Middle layer of a carrier's load deck. Below it is a 3 mm steel lid with stiffeners, above it a thin aluminium sheet; both measure 1,214 x 460 mm and are bedded to it in sealant.

M8 screws pass through all three. From the deck's centre, x lengthwise and y across: x -560 to 475 in steps of 207, at y ±198; then (-578, 120), (596, 100) and (596, -100); and x -578 and -496 at y -125, -60 and 5.

The payload is 600 kg and may stand on a single foot of 100 x 100 mm. The layer should spread such loads so that the thin sheet isn't dented, and add little weight. It lies outdoors all year and its edges are exposed to rain. We build 150 a year.

Spreading a load between two metal sheets takes thickness, not strength: 5,900 N on 100 x 100 mm is only 0.6 MPa. Film-faced plywood gives the thickness cheaply and lightly. At 6 mm the board weighs a little over 2 kg, where steel of the same size would weigh 26.

It has the full 1,214 x 460 mm outline, so the sheet above is backed right to its edges. A standard 2,500 x 1,250 mm panel yields five boards, cut across. They are sawn, then drilled in a jig with 21 holes of 9 mm, which gives the M8 screws some play to line up three layers.

The film keeps water off the faces, but sawn edges soak it up, so they are painted after cutting.

The model, in FreeCAD:

```python
"""Deck board. Film-faced plywood under the tread plate; it hands the load to the lid and its bearers."""

import FreeCAD as App
import Part
from FreeCAD import Vector

SIDES = (-1, 1)
BOTH = (-1, 1)
CLEAR = {3: 3.4, 4: 4.5, 5: 5.5, 6: 6.6, 8: 9, 10: 11, 12: 13.5, 16: 17.5, 20: 22}  # ISO 273 clearance holes
SHEET = 3
HULL_W = 422
HULL_IN = HULL_W / 2 - SHEET
RIM_W = 20
RIM_Y = HULL_IN - RIM_W / 2
DECK_L, DECK_W = 1214, 460
PLY_T = 6
DECK_SCREW_XS = [-560 + 207 * k for k in range(6)]
DECK_SCREWS = [(x, side * RIM_Y) for side in SIDES for x in DECK_SCREW_XS]
DECK_BOLTS = [(-578, 120), (596, -100), (596, 100)]
PAD_X = -537
PAD_Y = -60
PAD_BOLTS = [(way * 41, y) for way in BOTH for y in (-65, 0, 65)]
PAD_HOLES = [(PAD_X + x, PAD_Y + y) for x, y in PAD_BOLTS]
DECK_HOLES = DECK_SCREWS + DECK_BOLTS + PAD_HOLES


def deck_cutouts():
    return [Part.Face(Part.Wire(Part.makeCircle(CLEAR[8] / 2, Vector(x, y, 0)))) for x, y in DECK_HOLES]


def deck_outline():
    shape = Part.makePlane(DECK_L, DECK_W, Vector(-DECK_L / 2, -DECK_W / 2, 0))
    return shape.cut(deck_cutouts()).Faces[0]


board = deck_outline().extrude(Vector(0, 0, PLY_T))

result = board
Part.show(result)
```
